Design the end cap that joins shaft, magnet ring and propeller in a small drone motor. Heights are from the motor's mounting face, z toward the propeller.
- Shaft: 2.02 mm, pressed in.
- Steel ring: 14.40 mm bore from z = 10.1 to 11.8, then four claws that taper in to 10.8 mm across at z = 12.6.
- Propeller hub: sits at z = 13.1, on two M2 screws 5 mm apart that reach 2.8 mm in. Torque 16 mN·m, thrust 2.5 N toward the motor.
- Bearing: ends at z = 9.8; its inner ring is 3.1 mm across and turns with the shaft, the outer ring stands still.
- Coils: stand up to z = 11.0, between radii of 4.1 and 5.6 mm.
- Twelve magnets, 2.8 mm wide, between radii of 6.2 and 7.28 mm, end at z = 9.8 and must be evenly spaced.
- Air should pass through to the coils.
- 60,000 rpm; 4,000 a year.

Everything that turns is centred by this cap, so it is turned and reamed from 6061 bar, then milled. The rim is 14.43 mm for a 0.03 mm press in the ring.

Thrust reaches the bearing through a nose 2.9 mm across, which touches only the 3.1 mm inner ring. Round it a 7.8 mm boss gives the propeller's screws 2.9 mm of depth and still fits inside the coils. Torque loads each screw with only 16/5 = 3.2 N. Beyond the boss the underside steps up to z = 11.3, which clears the coils by 0.3 mm.

The rim ends in a comb 0.8 mm deep, with twelve gaps of 2.84 mm. The magnets slide into the gaps and stop at their ends, so no spacing jig is needed. Four 2 mm holes between the ring's claws let air through to the windings.

CAD program (build123d, mm):

```python
"""Rotor cap."""

from build123d import *

M2 = 2
STATOR_H = 5
STATOR_Z = 4.8
STATOR_TOP = STATOR_Z + STATOR_H
SHAFT_D = 2
POLES = 12
MAGNET_W = 2.8
COMB_H = 0.8
CAP_FIT_D = 14.4
CAP_PRESS = 0.03
GLUE = 0.02
SEAT_Z = 13.1
CLAW_ROOT_Z = 11.8
CLAW_TIP_Z = 12.6
CAP_SEAT_R, CAP_RIM_R, CAP_WEB_Z, CAP_BOSS_D, CAP_BOSS_Z, CAP_NOSE_D = 5.3, 6.2, 11.3, 7.8, 10.2, 2.9
CAP_VENT_D, CAP_VENT_R = 2, 5.05
PROP_SCREW_PITCH = 5
UP = (Align.CENTER, Align.CENTER, Align.MIN)


def turned(points):
    """A solid of revolution about z from its (radius, height) outline."""
    with BuildPart() as part:
        with BuildSketch(Plane.XZ) as outline:
            Polygon(*points, align=None)
        revolve(outline.sketch, axis=Axis.Z)
    return part.part


rim, comb = (CAP_FIT_D + CAP_PRESS) / 2, STATOR_TOP - COMB_H
with BuildPart() as cap:
    add(turned([(SHAFT_D / 2, STATOR_TOP), (CAP_NOSE_D / 2, STATOR_TOP), (CAP_NOSE_D / 2, CAP_BOSS_Z), (CAP_BOSS_D / 2, CAP_BOSS_Z), (CAP_BOSS_D / 2, CAP_WEB_Z), (CAP_RIM_R, CAP_WEB_Z),
                (CAP_RIM_R, comb), (rim, comb), (rim, CLAW_ROOT_Z), (CAP_SEAT_R, CLAW_TIP_Z), (CAP_SEAT_R, SEAT_Z), (SHAFT_D / 2 + 0.1, SEAT_Z), (SHAFT_D / 2, SEAT_Z - 0.1)]))
    # The rim ends in a comb, whose twelve gaps space the magnets and stop their ends
    with BuildSketch(Plane.XY.offset(comb)):
        with PolarLocations(CAP_RIM_R, POLES):
            Rectangle(MAGNET_W, MAGNET_W + 2 * GLUE)
    extrude(amount=COMB_H, mode=Mode.SUBTRACT)
    with PolarLocations(PROP_SCREW_PITCH / 2, 2):
        Cylinder(M2 / 2, SEAT_Z, align=UP, mode=Mode.SUBTRACT)
    with PolarLocations(CAP_VENT_R, 4, start_angle=45):
        Cylinder(CAP_VENT_D / 2, SEAT_Z, align=UP, mode=Mode.SUBTRACT)

result = cap.part
```
